Behind the hinge of a hair straightener, the upper arm's tail needs an inner cover that also stops the arms at 12° open, by resting on the lower arm's round cord housing. That housing is 17.2 mm across at 35.5 mm behind the pivot and widens forwards at 0.7° a side, with its axis 6.2 mm below the plane where the arms meet when closed; prising the arms open presses on it with 190 N, about 28 mm behind the pivot. Measured from the pivot and that closing plane, the upper shell offers bosses for 2.2 mm screws at 6 and 21 mm, their tops 9.0 and 11.4 mm deep, and a rib 1.4 mm wide from 25.2 to 29.5 mm; the tail is 32.6 mm wide and ends round at 34.5 mm, the lower arm's hinge cheeks, 11.3 mm in radius and standing 9.8 to 12 mm either side of the middle, must swing clear, and 300,000 are made a year.

The stop load decides this cover. Its saddle is the housing's own shape, turned by 12°, so the two seat over an area and not on an edge. The saddle's 1.6 mm wall lies directly on the shell's rib, which takes the load at 190 / (4.3 x 1.4) = 32 MPa. Two gussets, 1.2 mm thick, tie the saddle to the end wall.

One screw has to sit in the saddle. Its head sinks into a well and ends about 1 mm below the surface, clear of the housing. The other screw holds a 1.4 mm tab close to the pivot.

The hinge is cut free to a radius of 12 mm, 0.7 mm more than the cheeks. The piece is injection moulded in flame-retardant PBT with 30% glass, which is stiff and far enough from the heat. The saddle, well and tab all open along the mould's draw, so no slide is needed.

CAD program (FreeCAD, mm):

```python
"""Tail cover. The upper arm lies on its back: the pivot is the origin, x runs to the tail, the closing plane is z = 0 and depths run toward -z."""

import math

import FreeCAD as App
import Part
from FreeCAD import Vector

TIP, TAIL, TIP_ROUND, TAIL_ROUND, END_POWER = -226.5, 34.5, 18, 20, 2.8
HALF_WIDTH = [(TIP, 25.8), (-125, 25.8), (-114, 24.6), (-105, 20.9), (-98, 17.8), (-90, 16.2), (-78, 15.6), (-35, 15.6), (0, 16.3), (TAIL, 16.3)]
RIM = [(TIP, -12.4), (-217, -8.2), (-208, -6), (-196, -5.5), (-125, -5.7), (-85, -6.6), (-50, -9), (-15, -12.5), (0, -13.2), (20, -12.2), (28, -12.7), (TAIL, -14)]
FACE = [(TIP, -11.8), (-220, -5.4), (-215, -1.7), (-212, -1.1), (-205, -2.6), (-127, -2.6), (-121, -1),
        (-114.5, -2.6), (-100, -2.5), (8, -2.5), (16, -2.8), (24, -5.2), (30, -8.6), (TAIL, -12.8)]
SHOULDER = [(TIP, 9), (-220, 7), (-212, 3.5), (-120, 3.5), (-95, 5), (-50, 8), (-15, 9), (TAIL, 8)]  # width of the face's rounded edge
SIDE_LEAN = 0.12
GAP = 0.15  # in seams
SKIN = 1.6
RIB = 1.2
DRAFT = 0.7
OPEN = 12
SCREW_HEAD = 4.2
CLEAR = 2.5
CAP_Y = 17.5
SWING_R = 12
HOOD_X = 8.6
HOOD_Y = 9.55
TAB_X, TAB_HALF, TAB_TOP, TAB_T = 6, 2.3, -7.6, 1.4  # the screw tab between the hinge's cheeks
BUTTON_Z = -2.5
SWIVEL_Z = -6.2
TUBE_R = 8.6
TUBE_END = 35.5
WELL_X, WELL_Z = 21, -10  # screw in the saddle of the upper tail cover
GUSSET_X, GUSSET_Y, GUSSET_Z = 24, 2.4, -13.4  # two gussets tie the saddle to the cover's end wall
DEEP = -25
SIDES = (-1, 1)
TAPER = math.tan(math.radians(DRAFT))
SEAM = 32  # degrees; puts the seam of the well's outer wall inside a gusset


def line(points, x):
    """The value at x of a smooth curve that passes through the points and never overshoots them."""
    rates = [(v1 - v0) / (x1 - x0) for (x0, v0), (x1, v1) in zip(points, points[1:])]
    slopes = [rates[0], *(2 * p * q / (p + q) if p * q > 0 else 0 for p, q in zip(rates, rates[1:])), rates[-1]]
    k = min(max(sum(p[0] <= x for p in points), 1), len(rates))
    (x0, v0), (x1, v1) = points[k - 1 : k + 1]
    t = (x - x0) / (x1 - x0)
    return v0 + (v1 - v0) * t * t * (3 - 2 * t) + (x1 - x0) * t * (1 - t) * (slopes[k - 1] * (1 - t) - slopes[k] * t)


def steep(points, x):
    """How much thicker a wall measures across the arm where this line slopes."""
    return math.hypot(1, (line(points, x + 2) - line(points, x - 2)) / 4)


def half_width(x, inset=0):
    end = max((TIP + TIP_ROUND - x) / (TIP_ROUND - inset), (x - TAIL + TAIL_ROUND) / (TAIL_ROUND - inset), 0)
    return (line(HALF_WIDTH, x) - inset * steep(HALF_WIDTH, x)) * (1 - end**END_POWER) ** (1 / END_POWER)


def stations(inset=0, count=90):
    """Places along the arm at even steps of its outline, and closer at both ends."""
    first, last = TIP + inset + 0.3, TAIL - inset - 0.15
    fine = [first + (last - first) * (1 - math.cos(k * math.pi / 4000)) / 2 for k in range(4001)]
    widths = [half_width(x, inset) for x in fine]
    run = [0]
    for k in range(4000):
        run.append(run[-1] + math.hypot(fine[k + 1] - fine[k], widths[k + 1] - widths[k]))
    steps = (0, 0.1, 0.4, *range(1, count), count - 0.4, count - 0.1, count)
    return [fine[sum(r <= run[-1] * k / count + 1e-6 for r in run) - 1] for k in steps]


def bezier(poles):
    curve = Part.BezierCurve()
    curve.setPoles(poles)
    return curve.toShape()


def face(inset=0, drop=0):
    """The body of an arm's inner face, from the rim up; inset from its skin, and carried on below the rim by drop."""
    sections = []
    for x in stations(inset):
        half, top = half_width(x, inset), line(FACE, x) - inset * steep(FACE, x)
        rim = min(line(RIM, x) - inset / 3, top - 0.6)
        high, wide = top - rim, min(line(SHOULDER, x) - inset / 2, 0.7 * half)
        shoulder = [(half, rim), (half - SIDE_LEAN * min(high, half), rim + 0.6 * high), (half - wide / 2, top), (half - wide, top)]
        left, right = ([Vector(x, s * y, z) for y, z in shoulder] for s in SIDES)
        skirt = [Vector(x, s * (half + drop * TAPER), rim - drop) for s in (1, -1) if drop]
        bottom = [right[0], *skirt, left[0]]
        sections.append(Part.Wire([
            bezier(left),
            Part.makeLine(left[-1], right[-1]),
            bezier(right[::-1]),
            *(Part.makeLine(a, b) for a, b in zip(bottom, bottom[1:])),
        ]))
    return Part.makeLoft(sections, True, False, False, 8)


def rib(xs, ys, tip, root):
    """A drafted block: it spans xs and ys at the height tip, and widens toward root."""
    (x0, x1), (y0, y1) = sorted(xs), sorted(ys)
    grow = abs(root - tip) * TAPER
    sections = []
    for z, g in ((tip, 0), (root, grow)):
        sections.append(Part.makePolygon([
            Vector(x0 - g, y0 - g, z),
            Vector(x1 + g, y0 - g, z),
            Vector(x1 + g, y1 + g, z),
            Vector(x0 - g, y1 + g, z),
            Vector(x0 - g, y0 - g, z),
        ]))
    return Part.makeLoft(sections, True, True)


def block(xs, ys=(-40, 40), zs=(DEEP, -DEEP)):
    (x0, x1), (y0, y1), (z0, z1) = sorted(xs), sorted(ys), sorted(zs)
    return Part.makeBox(x1 - x0, y1 - y0, z1 - z0, Vector(x0, y0, z0))


def post(x, y, d, tip, root):
    """A drafted round boss, or its hole: d across at the height tip, and wider toward root."""
    height = abs(root - tip)
    cone = Part.makeCone(d / 2, d / 2 + height * TAPER, height, Vector(x, y, tip), Vector(0, 0, root - tip))
    return cone.rotated(Vector(x, y, 0), Vector(0, 0, 1), SEAM)


def about(middle, size):
    return middle - size / 2, middle + size / 2


def hinge_cut():
    """What the cover leaves free for the hinge."""
    swing = Part.makeCylinder(SWING_R, 2 * CAP_Y, Vector(0, -CAP_Y, 0), Vector(0, 1, 0))
    return swing.cut(block((-20, 20), about(0, 2 * (HOOD_Y - 0.2)), (DEEP, TAB_TOP)))


def screw_tab():
    """The tab by which the cover is screwed down between the hinge's cheeks."""
    return rib((TAB_X - 2.5, SWING_R + 0.6), about(0, 2 * TAB_HALF), TAB_TOP - TAB_T, BUTTON_Z - SKIN / 2)


def tail_skin():
    """The tail's length of the arm's inner face, hollow."""
    return face().cut(face(SKIN, 2)).common(block((GAP / 2, TAIL + 2)))


def saddle(grow=0):
    """Where the upper tail rests on the swivel's housing, which stops the arms opening."""
    r = TUBE_R + grow
    tube = Part.makeCone(r + TUBE_END * TAPER, r, TUBE_END, Vector(0, 0, -SWIVEL_Z), Vector(1, 0, 0))
    return tube.rotated(Vector(0, 0, 0), Vector(0, 1, 0), OPEN)


def screw_well(grow=0):
    return post(WELL_X, 0, SCREW_HEAD + 0.4 + 2 * grow, WELL_Z - grow, 0)


def make_tail_cover():
    lining = saddle(SKIN).fuse(screw_well(TAB_T))
    for s in SIDES:
        lining = lining.fuse(rib((GUSSET_X, TAIL), about(s * GUSSET_Y, RIB), GUSSET_Z, 0))
    lining = lining.common(face(SKIN / 2, 1)).common(block((HOOD_X, TAIL)))

    cover = tail_skin().fuse(lining).fuse(screw_tab())
    cover = cover.cut(saddle()).cut(screw_well()).cut(hinge_cut())
    for x, seat in ((TAB_X, TAB_TOP), (WELL_X, WELL_Z)):
        cover = cover.cut(post(x, 0, CLEAR, seat - 2, seat + 1))
    return cover.removeSplitter()


result = make_tail_cover()
Part.show(result)
```
